A 147 kg spraying drone stands on two skids; this is the left one, seen from the front, 1,000 a year. Datum: the ground under the front leg's upper end, on the machine's centreline.

- Two sockets under the frame, 28.2 mm bore and 48 mm deep, hold the legs. Their closed ends lie 177 mm out and 430 mm up in front, and 174 mm out, 800 mm aft and 552 mm up behind. Both axes lean 7°, lower end forward. An M5 bolt crosses each square to its arm, 24 mm from the closed end; the arms point outward, 34.5° forward in front and 40° aft behind.
- Lamp and crossbar clamps on the legs are made for 28 mm tube. The lamp's clamp, on the front leg, has a 3.9 mm peg that enters from behind, 158 mm above the ground.
- Rubber sleeves, 34 mm outside, are the only parts to touch the ground.
- A hard landing counts as three times the weight on four feet: 1.1 kN each.
- Rough fields, stones, farm chemicals.

One bent tube makes both legs and the runner, without a joint near the ground. The clamps fix 28 mm outside; I take a 2 mm wall in 6061. If a rear leg stood alone, the landing load, taken at the outer end of its rubber sleeve, would act about 132 mm to the side of its upper bend and give about 145 MPa, which the aged tube carries.

The legs rake outward fore and aft, so the feet stand about 915 mm apart. Between them the runner rises by almost 100 mm. The skid then rests on its two ends and doesn't rock on a clod in the middle.

All bends have one 70 mm radius, so one bending tool does them, and the upper ends stay straight for the full depth of their sockets. The tube is bent in temper T4, solution-treated but not yet aged, and aged to T6 afterwards, since hard 6061 may crack. Annealed tube won't do: ageing alone doesn't harden it. Then the bolt and peg holes are drilled and it is powder-coated, with the upper 48 mm of both ends and the peg hole masked: a coat of 0.06 to 0.1 mm a side would take up most or all of the 0.2 mm play in the sockets, and the peg has only 0.1 mm. The bare ends go in greased.

CAD program (CadQuery, mm):

```python
"""Left skid. Seen from the front, x runs to the right; y runs aft and z up from the ground. The origin lies on the centreline, 456 mm aft of the brief's datum."""

import math
import cadquery as cq

FRONT, REAR = -1, 1
LEFT = -1
CLEAR = {3: 3.4, 4: 4.5, 5: 5.5, 6: 6.6, 8: 9.0}
DECK_TILT = 7
DECK_Y = {FRONT: -416, REAR: 321}
DECK_Z = {FRONT: 462, REAR: 592}
DECK_GAP, PLATE_T = 64, 5
DECK_OUT = DECK_GAP / 2 + PLATE_T
PIVOT_X = 252
ARM_SWEEP = {FRONT: 34.5, REAR: 40}
PIVOT_AT = (-50, 27)
SOCKET_AT = (-92, -45)
SKID_D = 28
SKID_WALL = 2
SKID_BEND_R = 70
FOOT_D = 34
LEG_STRAIGHT = 112
SKID_Z = FOOT_D / 2
SKID_RUN = [(216, -601, SKID_Z), (216, -434, SKID_Z), (211, -279, 114), (224, 245, 114), (232, 396, SKID_Z), (232, 576, SKID_Z)]
SOCKET_BOLT_Z = 24
PEG_HOLE_D = 4
LIGHT_Z = 158


def bends(points, radius):
    """Lines through the points, with an arc at each corner."""
    edges = []
    start = points[0]
    for before, corner, after in zip(points, points[1:], points[2:]):
        a, b = (before - corner).normalized(), (after - corner).normalized()
        half = a.getAngle(b) / 2
        arc_start = corner + a * (radius / math.tan(half))
        arc_middle = corner + (a + b).normalized() * (radius / math.sin(half) - radius)
        arc_end = corner + b * (radius / math.tan(half))
        edges.append(cq.Edge.makeLine(start, arc_start))
        edges.append(cq.Edge.makeThreePointArc(arc_start, arc_middle, arc_end))
        start = arc_end
    edges.append(cq.Edge.makeLine(start, points[-1]))
    return cq.Wire.assembleEdges(edges)


def deck(end):
    return cq.Location((0, DECK_Y[end], DECK_Z[end]), (1, 0, 0), -DECK_TILT)


def leg_axis(end, side):
    """Where a leg's axis meets the middle of the deck: x along the arm, z up from the deck."""
    sweep = math.radians(ARM_SWEEP[end])
    along = cq.Vector(side * math.cos(sweep), end * math.sin(sweep), 0)
    arm = cq.Plane((side * PIVOT_X, 0, 0), along, (0, 0, -side * end))
    at = arm.toWorldCoords((SOCKET_AT[0] - PIVOT_AT[0], SOCKET_AT[1] - PIVOT_AT[1], 0))
    return deck(end) * cq.Location(cq.Plane(at, along, (0, 0, 1)))


def leg_top(end, side, depth):
    return cq.Vector((leg_axis(end, side) * cq.Location((0, 0, -depth))).toTuple()[0])


def skid_corners(side):
    run = [cq.Vector(side * x, y, z) for x, y, z in SKID_RUN]
    return [leg_top(FRONT, side, DECK_OUT), leg_top(FRONT, side, LEG_STRAIGHT), *run, leg_top(REAR, side, LEG_STRAIGHT), leg_top(REAR, side, DECK_OUT)]


side = LEFT

corners = skid_corners(side)
path = bends(corners, SKID_BEND_R)
part = (
    cq.Workplane(cq.Plane(corners[0], normal=corners[1] - corners[0]))
    .circle(SKID_D / 2)
    .circle(SKID_D / 2 - SKID_WALL)
    .sweep(path, transition="transformed")
)

# Socket bolts, square to the arms
for end in (FRONT, REAR):
    bolt = leg_axis(end, side) * cq.Location((0, 0, -DECK_OUT - SOCKET_BOLT_Z), (1, 0, 0), 90)
    part = part.cut(cq.Workplane(cq.Plane(bolt)).circle(CLEAR[5] / 2).extrude(SKID_D, both=True))

# Peg hole for the light, square to the front leg
top, foot = corners[1], corners[2]
up = (top - foot).normalized()
light_at = foot + (top - foot) * ((LIGHT_Z - foot.z) / (top.z - foot.z))
forward = cq.Vector(0, -1, 0)
peg = cq.Plane(light_at, xDir=up, normal=forward - up * forward.dot(up))
part = part.cut(cq.Workplane(peg).circle(PEG_HOLE_D / 2).extrude(SKID_D, both=True))

result = part
```
